A painted vanity stands on six feet, 1,800 a year. Heights are from the floor.

1. The frame's underside is at 127 mm. At the corners and rear centre a round tenon, 24.9 mm in diameter and 45 mm long, comes down from it. At the front centre a 25 mm dowel does the same.
2. The posts above are 50 mm square. The wall is 31 mm behind the rear posts' axes, and the rear feet may touch it.
3. Below sits a levelling glide with a hexagon base, 19 mm across flats and 4 mm high, and an M8 stud 30 mm long. Its insert nut needs an 11.5 mm pilot, cuts a thread 13 mm wide and has a flange 16 mm wide and 1.2 mm thick.
4. A flat spanner must reach the glide, yet the glide should hardly show.
5. Load: up to 1,900 N downward. The floor gets mopped.
6. The look is traditional and light.

Mopping is the main threat, because end grain soaks up water. The sole therefore ends 5.2 mm above the floor, on the nut's flange and the glide's base.

The foot is mahogany with upright grain. Four flat tapers run from 62 mm square at the shoulder to 30 mm at the sole, which still covers the 19 mm hexagon. Flat tapers need only a saw or router and a jig. At 62 mm the rear feet just reach the wall. Above the shoulder, a 48 mm neck, 8 mm high, makes a shadow line under the post.

The top socket is 25 mm wide and 46 mm deep, 1 mm more than the tenon. The lower bore is 11.5 mm wide and 31 mm deep, so the stud can go fully in. Almost 45 mm of solid wood stays between them. The hardest-pressed spot is under the nut's flange. If its thread takes nothing, only the ring between the 13 mm thread and the flange's 16 mm edge counts: 1,900 N over 68 mm² puts 28 MPa on the end grain, about three fifths of what dry mahogany bears.

The model, in FreeCAD:

```python
"""Foot."""

import FreeCAD as App
import Part
from FreeCAD import Vector

FOOT_H = 127
FOOT_W, SOLE, NECK, NECK_H, SHOULDER_H, SHOULDER_R = 62, 30, 48, 8, 5, 4
LEVELLER_STUD = 30
LEVELLER_H = 4
NUT_PILOT = 11.5
NUT_RISE = 1.2
SOLE_Z = LEVELLER_H + NUT_RISE  # the levellers keep the end grain off the floor
ROOM = 1
GLUE_ROOM = 1
TENON_D = 25
TENON_L = 45


def square(side, z):
    h = side / 2
    return Part.makePolygon(
        [Vector(-h, -h, z), Vector(h, -h, z), Vector(h, h, z), Vector(-h, h, z), Vector(-h, -h, z)]
    )


shoulder = FOOT_H - NECK_H
taper = Part.makeLoft([square(SOLE, SOLE_Z), square(FOOT_W, shoulder - SHOULDER_H)], True, True)
collar = Part.makeBox(
    FOOT_W, FOOT_W, SHOULDER_H, Vector(-FOOT_W / 2, -FOOT_W / 2, shoulder - SHOULDER_H)
)
top_edges = [e for e in collar.Edges if all(abs(v.Z - shoulder) < 1e-6 for v in e.Vertexes)]
collar = collar.makeFillet(SHOULDER_R, top_edges)
neck = Part.makeBox(NECK, NECK, NECK_H, Vector(-NECK / 2, -NECK / 2, shoulder))

foot = taper.fuse(collar).fuse(neck)
tenon_depth = TENON_L + GLUE_ROOM
foot = foot.cut(Part.makeCylinder(TENON_D / 2, tenon_depth, Vector(0, 0, FOOT_H - tenon_depth)))
foot = foot.cut(Part.makeCylinder(NUT_PILOT / 2, LEVELLER_STUD + ROOM, Vector(0, 0, SOLE_Z)))

result = foot
Part.show(result)
```
